Below a gas header hang lines that must come off for service. At three of them, this part leads gas from a header tee down to a face seal. The fourth line hangs from a valve, and its seal lies at the same level, so length matters.

All heights are below the header's axis. The tee is 17 mm outside and 10.2 mm in bore. Its socket, 15.1 mm across, has a flat floor at 4.2 mm, which the header's bore cuts open in a slot 5.8 mm wide. The sealing crown belongs at 37.3 mm, facing down.

The joint is a standard 1/4 inch face seal, male side: 9/16-18 UNF, 4.6 mm bore, ring bead of 7.85 mm diameter, on a 0.7 mm metal gasket. The tightened nut's mouth reaches 12 mm up from the crown.

Supply is 10 bar, 30 standard L/min per line, and may be silane or ammonia. Helium leakage: below 1 × 10⁻⁹ mbar·L/s. Make 900 a year.

Seal and branch are one piece, turned from 316L bar and electropolished. A bought seal end on a length of tube would add a weld to each line.

The upper end is a plain 15 mm shank that stands on the socket's floor and is welded round the tee. With the floor at 4.2 mm and the crown at 37.3 mm, the length is 33.1 mm, and that length rather than the welder sets the seal's level.

The 4.6 mm bore runs straight through and opens wholly inside the 5.8 mm slot. At 10 bar, 30 standard L/min is about 2.7 L/min of real volume, or 2.7 m/s, so a larger bore would gain nothing.

The thread starts behind a 12.2 mm nose and ends 13.4 mm from the crown; the nut engages about 6 mm of it. The shank begins at 15.7 mm. That leaves 3.7 mm in front of the nut's mouth, so tightening squeezes the gasket and never jams the nut on the shank. Gas pushes the joint apart with only 48 mm² × 1 N/mm² = 48 N.

The part in FreeCAD (millimetres):

```python
"""Tee branch, drawn upside down: the sealing crown lies on z = 0 and faces up, the end that stands in the tee is lowest."""

import FreeCAD as App
import Part
from FreeCAD import Vector

BORE, BEAD_D, BEAD_H, BEAD_W = 4.6, 7.85, 0.4, 1.6
SEAL_THREAD = 14.29
NOSE_D, NOSE_L, MALE_THREAD_END, MALE_L = 12.2, 4.8, 13.4, 15.7
TEE_SEAT = 4.2
BRANCH_D = 15
BRANCH_DROP = 37.3


def stepped(start, *steps):
    """Half section about z from start: each step is (diameter, to), or (diameter, diameter, to) for a cone."""
    points, z = [Vector(0, 0, start)], start
    for *sizes, to in steps:
        for p in (Vector(sizes[0] / 2, 0, z), Vector(sizes[-1] / 2, 0, to)):
            if not p.isEqual(points[-1], 1e-7):
                points.append(p)
        z = to
    points += [Vector(0, 0, z), points[0]]
    return Part.Face(Part.makePolygon(points))


def bead():
    """Section of a face seal's bead, with its crown on z = 0 and its face below."""
    start = Vector((BEAD_D - BEAD_W) / 2, 0, -BEAD_H)
    end = Vector((BEAD_D + BEAD_W) / 2, 0, -BEAD_H)
    arc = Part.Arc(start, Vector(BEAD_D / 2, 0, 0), end).toShape()
    return Part.Face(Part.Wire([arc, Part.makeLine(end, start)]))


def revolved(section):
    """Full turn of a section about z."""
    return section.revolve(Vector(0, 0, 0), Vector(0, 0, 1), 360)


def male_end(length):
    """Face seal 1/4 male, not yet bored: its tip on z = 0, the thread below."""
    form = revolved(stepped(-BEAD_H, (NOSE_D, -NOSE_L), (NOSE_D, SEAL_THREAD, -NOSE_L - 1), (SEAL_THREAD, -MALE_THREAD_END), (NOSE_D, -length)))
    return form.fuse(revolved(bead())).removeSplitter()


length = BRANCH_DROP - TEE_SEAT

form = male_end(MALE_L)
branch = Part.makeCylinder(BRANCH_D / 2, length - MALE_L, Vector(0, 0, -length))
form = form.fuse(branch).removeSplitter()
form = form.cut(Part.makeCylinder(BORE / 2, length + 2, Vector(0, 0, -length - 1)))

result = form
Part.show(result)
```
